Plug bearing for an awning roller, the same at both ends: 60,000 a year.

Datum: the tube's end face.
- Tube: 63.5 mm outside, 60.5 mm bore. An inner rib, 6.7 mm wide, has a #8 screw port 27.2 mm from the axis. Opposite, a cloth hem and a screw head need 21 mm of free width at the end face.
- Fixed zinc spindle: 25.4 mm, tapering 0.5 degrees inward; its shoulder is 24 mm outside the datum.
- Return spring, at one end only: starts 13 mm inside. 3.96 mm wire, left-hand, 4.15 mm pitch, 33.4 mm inside diameter as fitted. It has no legs; its last 3.5 turns are coiled 1.2 mm under size and tighten under load.
- Torque 6.3 N m; radial load 130 N.
- A 4.76 mm lock pin crosses 7 mm outside the datum. Seen from outside, it lies 130 degrees anticlockwise from the hem.
- Grit, damp, heat. No grease. Moulds may have two slides.

It must run dry on zinc, hold a spring and key a tube, so it is moulded in PA6-GF30, with two slides for the thread.

A 3 mm flange, notched for the hem, meets the tube's end. Behind it a 13 mm plug of thin ribs centres the bore. Two of the ribs straddle the tube's screw port and take the torque: 6.3 N m / 27.2 mm = 232 N.

The 17 mm nose carries a round thread with a tapered lead-in. The spring screws on, and its load grips tighter.

That grip squeezes the nose, and nylon creeps in heat. The bore therefore has 0.7 mm of play on the spindle; the closure is estimated at up to 0.44 mm and must be tested. Twelve lands, 2 mm wide, run on the spindle. The flutes between them let grit out and keep the wall even.

The barrel stops 0.8 mm short of the spindle's shoulder. The 5 mm lock hole is drilled after moulding.

The part in FreeCAD (millimetres):

```python
"""Bearing. The tube's end face is at x = -15; x runs outward, and the hem is on +y."""

from math import ceil, radians, tan
import FreeCAD as App
import Part
from FreeCAD import Vector

NO8_CLEAR = 4.8
NO8_PORT = 3.7
PORT_WALL = 1.5
DRAFT = 0.7
SEAT_X = 12
TUBE_D, TUBE_T, TUBE_X, SLOT_ANGLE = 63.5, 1.5, -15, 230
TUBE_BORE = TUBE_D - 2 * TUBE_T
TUBE_PORT = (-27.2, 0)
PLATE_T = 3
PLATE_X = SEAT_X - PLATE_T
JOURNAL_D = 25.4
JOURNAL_DRAFT = 0.5
LOCK_D, LOCK_X = 5, -8  # the lock pin's holes in spindle and bearing are in line when the canopy is rolled up
FLANGE_T, BARREL_D, NOTCH_W, RUN_PLAY, END_PLAY = 3, 35.6, 21, 0.7, 0.8  # the bore stays free as the spring squeezes the nose
FLUTE_D, LANDS, LAND_W = 28.5, 12, 2  # the bore is fluted, which keeps the wall even and lets grit out
PLUG_L, PLUG_PLAY, PLUG_RIB, PLUG_RIB_ANGLES = 13, 0.25, 2.2, (45, 80, 115, 145, 215, 245, 280, 315)
WIRE = 3.96
COIL_R = 18.7
COIL_PITCH = 4.15
PLUG_THREAD_D, PLUG_THREAD_L, LEAD_IN, LEAD_ANGLE, COIL_START = 2 * (COIL_R - 1), 17, 2.5, 35, 2.5

ORIGIN, X_AXIS = Vector(0, 0, 0), Vector(1, 0, 0)


def widen(length, draft):
    return length * tan(radians(draft))


def turned(points, seam=0):
    """A profile turned about the x axis, with the seam of its faces at an angle from +y."""
    profile = Part.Face(Part.makePolygon([Vector(x, y, 0) for x, y in points + points[:1]]))
    return profile.revolve(ORIGIN, X_AXIS, 360).rotated(ORIGIN, X_AXIS, seam)


def peg(diameter, start, end, draft, seam=0):
    """A round peg along x, which widens by its draft from start to end."""
    near = diameter / 2
    far = near + widen(abs(end - start), draft)
    return turned([(start, 0), (start, near), (end, far), (end, 0)], seam)


def rib(width, start, end, draft, angle, offset=0):
    """A rib that runs out from the x axis at an angle, and widens by its draft from start to end."""
    near = width / 2
    far = near + widen(abs(end - start), draft)
    points = [(start, -near), (start, near), (end, far), (end, -far), (start, -near)]
    profile = Part.Face(Part.makePolygon([Vector(x, 0, z + offset) for x, z in points]))
    return profile.extrude(Vector(0, TUBE_D / 2, 0)).rotated(ORIGIN, X_AXIS, angle)


def end_turn(radius):
    """The first turn of the spring: a left-hand helix that starts on +y, beside a shoulder at x = 0, and runs toward -x."""
    path = Part.makeHelix(COIL_PITCH, COIL_PITCH, radius, 0, True)
    path.Placement = App.Placement(
        Vector(-COIL_START, 0, 0),
        App.Rotation(Vector(0, 1, 0), Vector(0, 0, -1), Vector(-1, 0, 0)),
    )
    circle = Part.Circle(Vector(-COIL_START, radius, 0), Vector(0, 0, 1), WIRE / 2)
    return Part.Wire(path).makePipeShell([Part.Wire(circle.toShape())], True, True)


drilled = True

face, end, key = TUBE_X + FLANGE_T, TUBE_X - PLUG_L, NO8_PORT / 2 + PORT_WALL + PLUG_PLAY + PLUG_RIB / 2
tip, nose = end - PLUG_THREAD_L, PLATE_X - END_PLAY

# thread, plug, flange and barrel
thread = turned([
    (tip, 0),
    (tip, PLUG_THREAD_D / 2 - widen(LEAD_IN, LEAD_ANGLE)),
    (tip + LEAD_IN, PLUG_THREAD_D / 2),
    (end, PLUG_THREAD_D / 2),
    (end, 0),
])
core = peg(PLUG_THREAD_D, end, TUBE_X, DRAFT, PLUG_RIB_ANGLES[0])  # its seam is under a rib
barrel = turned([
    (TUBE_X, 0),
    (TUBE_X, TUBE_D / 2),
    (face, TUBE_D / 2 - widen(FLANGE_T, DRAFT)),
    (face, BARREL_D / 2),
    (nose, BARREL_D / 2 - widen(nose - face, DRAFT)),
    (nose, 0),
])
bearing = thread.fuse(core).fuse(barrel)

# ribs that centre it, and two that straddle the tube's screw port
plug = peg(TUBE_BORE - 2 * PLUG_PLAY, TUBE_X, end, -DRAFT)
for angle, offset in [(angle, 0) for angle in PLUG_RIB_ANGLES] + [(180, key), (180, -key)]:
    bearing = bearing.fuse(rib(PLUG_RIB, TUBE_X, end, -DRAFT, angle, offset).common(plug))

# the round thread that the spring screws onto
turn = end_turn(COIL_R + 0.02)  # the groove is a shade larger than the coil as fitted
for k in range(ceil(PLUG_THREAD_L / COIL_PITCH)):
    bearing = bearing.cut(turn.translated(Vector(end - k * COIL_PITCH, 0, 0)))

# the lands run on the spindle
bore = peg(FLUTE_D, PLATE_X, tip, -JOURNAL_DRAFT, 90 - SLOT_ANGLE + 180 / LANDS)  # its seam is in a land
for k in range(LANDS):
    bore = bore.cut(rib(LAND_W, PLATE_X, tip, JOURNAL_DRAFT, 90 - SLOT_ANGLE + (k + 0.5) * 360 / LANDS))
bore = bore.fuse(peg(JOURNAL_D + RUN_PLAY, PLATE_X, tip, -JOURNAL_DRAFT, 90 - SLOT_ANGLE))  # its seam is in a flute
bearing = bearing.cut(bore)

bearing = bearing.cut(Part.makeCylinder(NO8_CLEAR / 2, FLANGE_T, Vector(TUBE_X, *TUBE_PORT), X_AXIS))

# notch for the hem and its screw
notch = Part.makeBox(FLANGE_T, NOTCH_W, NOTCH_W, Vector(TUBE_X, TUBE_D / 2 - NOTCH_W / 2, -NOTCH_W / 2))
notch = notch.makeFillet(3, [edge for edge in notch.Edges if edge.BoundBox.XLength > FLANGE_T / 2])
bearing = bearing.cut(notch)

if drilled:
    bearing = bearing.cut(
        Part.makeCylinder(LOCK_D / 2, TUBE_D, Vector(LOCK_X, -TUBE_D / 2, 0), Vector(0, 1, 0))
        .rotated(ORIGIN, X_AXIS, -SLOT_ANGLE)
    )

result = bearing
Part.show(result)
```
